- Carries a thumb and swings it 90° across the palm.
- Datum: swing axis along y at the origin; thumb toward −x, fingers toward −y.
- Fixed drive between the cheeks: 14.6 mm over its bushes, on a 3.5 mm pin.
- Gear sector: 4 mm wide, flat back at x = −5.8, drawn on by an M2 × 12 screw from the thumb's side; screw tip at x = −2.5. Tooth force 180 N at stall.
- Thumb's seat: plane through (−24, −0.3, 0), facing −x but turned 12° toward −y. Two M2 screws near (y, z) = (−0.6, 4.9) and (1.9, −4.4).
- Two 0.7 mm wires in a 2.8 mm soft sleeve, to be gripped, along x at y = −4, z = −4.4.
- A soft boot covers the arm, so it should be slim, above all toward the fingers.
- Yearly need: 200.

This is a fork at one end and a slim arm at the other, loaded both ways as the thumb swings. It is milled from aluminium 7075-T6, with outline and bore cut while the block is solid and the gap afterwards, so the thin cheeks do not chatter.

The cheeks stand 14.8 mm apart, which leaves 0.1 mm beside each bush, and are 1.3 mm thick. With 180 N on the pin they carry 180 / (2 × 3.5 × 1.3) = 20 MPa.

The neck is 14 mm high and 11.5 mm wide at the thumb's seat. On the fingers' side it stays slim as far as x = −12 and only then widens to the cheek, which leaves the boot room for its wall.

A 4 mm bore from the thumb's end sinks the sector screw's head to x = −14.5, so an M2 × 12 reaches the sector. The wires' sleeve is squeezed into a 2.5 mm hole. The thumb's screws have 4.8 mm of thread.

The part in CadQuery (millimetres):

```python
"""Thumb platform. Swings on the fixed drive's pin and carries the thumb's fork on its neck."""

import math
import cadquery as cq

TAP_DRILL = {1.6: 1.25, 2: 1.6, 2.5: 2.05, 4: 3.3}
CLEAR = {1.6: 1.7, 2: 2.2, 2.2: 2.4, 2.5: 2.7}
PIN_D = 3.5
PIN_TAP_L = 4.8
PIN_DRILL_L = 6
CHEEK_IN, CHEEK_OUT = 7.4, 8.7
BACK_IN = -5.8
BACK_OUT = -9
BACK_R = 3
HEEL_R = 4.5
SECTOR_SCREW_L = 12
SECTOR_SCREW_TIP, SECTOR_HEAD_BORE = -2.5, 4  # 3.3 of thread in the sector and 0.77 to the hinge pin; the stack strays by 0.5 at most
LEAD_HOLE_D = 2.5
THUMB_HINGE, THUMB_YAW, THUMB_ROLL = (-32, -2, 0), 12, 15.5  # on the platform
THUMB_FORK_R = 8.2
FORK_SCREW_Y = 4.8
FORK_SCREW_Z = 1
FORK_LEAD = (-3.2, -4.8)
NECK_W, NECK_H, NECK_ROOT = 11.5, 14, -8
NECK_WAIST, NECK_WAIST_R = -12, 5  # the flank toward the fingers stays slim so far, and leaves the boot a wall over its edges

ON_PLATFORM = (
    cq.Location(THUMB_HINGE)
    * cq.Location((0, 0, 0), (0, 0, 1), 180 + THUMB_YAW)
    * cq.Location((0, 0, 0), (1, 0, 0), 90 - THUMB_ROLL)
)
NECK_END = cq.Plane(ON_PLATFORM * cq.Location((-THUMB_FORK_R, 0, 0)) * cq.Location(cq.Plane.named("YZ")))  # the face that the thumb's fork is screwed to
NECK_LEAD = tuple(round(v, 1) for v in NECK_END.toWorldCoords(FORK_LEAD).toTuple()[1:])
NECK_Z = (THUMB_HINGE[2] - NECK_H / 2, THUMB_HINGE[2] + NECK_H / 2)


def platform_side():
    """The side view: a neck that tapers tangentially to the round heel."""
    x, z = BACK_OUT, NECK_Z[1] - BACK_R
    angle = math.atan2(z, -x) - math.acos((BACK_R - HEEL_R) / math.hypot(x, z))
    ux, uz = math.cos(angle), math.sin(angle)
    return (
        cq.Workplane("XZ")
        .moveTo(THUMB_HINGE[0], NECK_Z[0])
        .lineTo(x, NECK_Z[0])
        .tangentArcPoint((x + BACK_R * ux, -z + BACK_R * uz), relative=False)
        .lineTo(HEEL_R * ux, HEEL_R * uz)
        .threePointArc((HEEL_R, 0), (HEEL_R * ux, -HEEL_R * uz))
        .lineTo(x + BACK_R * ux, z - BACK_R * uz)
        .tangentArcPoint((x, NECK_Z[1]), relative=False)
        .lineTo(THUMB_HINGE[0], NECK_Z[1])
        .close()
        .extrude(NECK_H, both=True)
    )


def platform_plan():
    """The plan view, with the hollow of the waist rounded."""
    yaw = math.radians(THUMB_YAW)
    ends = [
        (NECK_END.origin.x - side * NECK_W / 2 * math.sin(yaw), NECK_END.origin.y + side * NECK_W / 2 * math.cos(yaw))
        for side in (1, -1)
    ]
    waist = (NECK_WAIST, ends[-1][1])
    return (
        cq.Workplane("XY")
        .polyline([
            *ends,
            waist,
            (NECK_ROOT, -CHEEK_OUT),
            (HEEL_R + 1, -CHEEK_OUT),
            (HEEL_R + 1, CHEEK_OUT),
            (BACK_OUT, CHEEK_OUT),
        ])
        .close()
        .extrude(NECK_H, both=True)
        .edges(cq.selectors.NearestToPointSelector((*waist, 0)))
        .fillet(NECK_WAIST_R)
    )


platform = platform_side().intersect(platform_plan())

# two cheeks, with the hole for the sector's screw, the pin's bore and a way for the lead
platform = (
    platform
    .cut(cq.Workplane("XY", origin=(BACK_IN, 0, 0)).box(30, 2 * CHEEK_IN, 30, centered=(False, True, True)))
    .cut(cq.Workplane("ZY").circle(CLEAR[2] / 2).extrude(30))
    .cut(cq.Workplane("XZ").circle(PIN_D / 2).extrude(15, both=True))
    .cut(cq.Workplane("YZ", origin=(-30, *NECK_LEAD)).circle(LEAD_HOLE_D / 2).extrude(30))
)

# for the head of the sector's screw
platform = platform.cut(
    cq.Workplane("ZY")
    .workplane(offset=SECTOR_SCREW_L - SECTOR_SCREW_TIP)
    .circle(SECTOR_HEAD_BORE / 2)
    .extrude(NECK_H)
)

platform = (
    platform
    .copyWorkplane(cq.Workplane(NECK_END))
    .pushPoints([(-FORK_SCREW_Y, FORK_SCREW_Z), (FORK_SCREW_Y, FORK_SCREW_Z)])
    .cboreHole(TAP_DRILL[2], 2, PIN_TAP_L, PIN_DRILL_L)
)

result = platform
```
